- Pressure plate of a slipping drive: it presses a bronze worm wheel against a fixed collar, so that the wheel turns a feed screw but slips at about 8 N m.
- Datum: the wheel's flat face. The wheel is 16 mm wide, with a bore of 30 mm.
- The screw's shaft is 30 mm. A key, 8 mm wide and 20 mm long, stands 3 mm out of it, from 1 to 21 mm behind the datum.
- Disc springs press on the plate with 2.2 kN, through a ring 31 to 33 mm across, 22 mm behind the datum.
- The plate must turn with the shaft and follow the springs as the faces wear.
- The driving worm overhangs the wheel's face by 2.6 mm and comes within 27 mm of the shaft's axis.
- Lightly oiled; 40 a year.

Two faces rub, one on each side of the wheel. With 2.2 kN and a friction of 0.1, 8 N m needs a mean radius of 8 / (2 × 0.1 × 2,200) = 18 mm.

A plate of 44 mm on a 30 mm shaft gives 18.7 mm after its chamfers, and slips at about 8.2 N m. It also stays 5 mm clear of the worm. Friction varies with oil, so the slip torque is to be tested and set by the springs.

The plate is C45, turned from bar, with a broached keyway. The wheel it rubs on is bronze, so plain steel is a good partner.

It is 22 mm long to reach the springs and cover the whole key. The bore has 0.05 mm of play, and so has the keyway across its width. The plate can slide up to the wheel and still turn with the shaft.

The model, in CadQuery:

```python
"""Slip plate."""

import cadquery as cq

PLAY = 0.05
SLIP_FACE_D = 44
SLIP_PLATE_L = 22
BORE_D = 30
LEAD = 0.5

# DIN 6885: width, depth in the hub
KEY_WIDTH, KEY_DEPTH = 8, 3.3

plate = (
    cq.Workplane("XY")
    .circle(SLIP_FACE_D / 2)
    .circle((BORE_D + PLAY) / 2)
    .extrude(SLIP_PLATE_L)
    .edges("%CIRCLE")
    .chamfer(LEAD)
)

keyway = cq.Workplane("XY").box(
    BORE_D / 2 + KEY_DEPTH,
    KEY_WIDTH + PLAY,
    SLIP_PLATE_L,
    centered=(False, True, False),
)

result = plate.cut(keyway)
```
